We need the member that closes each end of a transport trolley's chassis. Heights are from the floor, widths from the centre line.

It joins two lengthwise box girders, 101.6 mm wide, centred 150 mm either side and reaching from 472 to 675 mm high. They end square, against its inner face. At the corners it meets the side beams: channels from 559 to 680 mm high, open to the outside, with their backs 736.5 mm out and their flange edges 800 mm out. The top must run flush round the corner.

The worst load is a bump. The drives can push the trolley into an obstacle with 26 kN, at any point across its end. Indoor use. Twenty-four a year.

The corner decides the section. A channel of 120.65 x 63.5 mm with 9.5 mm walls, open to the outside, continues the side beams. Both ends are mitred at 45 degrees, so it is 1,473 mm long at the back and 1,600 mm at the flange edges, and flanges and webs meet edge to edge for welding. The flat back takes the upper part of the girders' square ends.

The bump is worst midway between a girder's outer face and the side beam, a span of 536 mm: 26 kN x 536 / 4 = 3.5 kN m. Bent that way the channel has 18,400 mm³ at its flange edges, which gives about 190 MPa. S355 yields at 355, so no stiffener is needed for this.

It is sawn from stock bar in two mitre cuts. The piece is symmetrical, so one part serves at the front and, turned round, at the rear.

The model, in OpenSCAD:

```openscad
// End beam. Its origin is in the middle of its inner face, 619.7 from the floor; x runs across the trolley, y up and z outward.

$fn = 96;

HALF_W = 800;
BEAM_H = 120.65;
BEAM_D = 63.5;
BEAM_T = 9.525;
IN_Y = HALF_W - BEAM_D;

eps = 0.01;

module end_beam(height, wall, half_length) {
    difference() {
        // mitred block
        rotate([90, 0, 0])
            linear_extrude(height, center = true)
                polygon([
                    [-half_length, 0],
                    [half_length, 0],
                    [half_length + BEAM_D, BEAM_D],
                    [-half_length - BEAM_D, BEAM_D]
                ]);

        // inside of the channel
        translate([-half_length - BEAM_D - eps, -height / 2 + wall, wall])
            cube([2 * (half_length + BEAM_D + eps), height - 2 * wall, BEAM_D]);
    }
}

end_beam(height = BEAM_H, wall = BEAM_T, half_length = IN_Y);
```
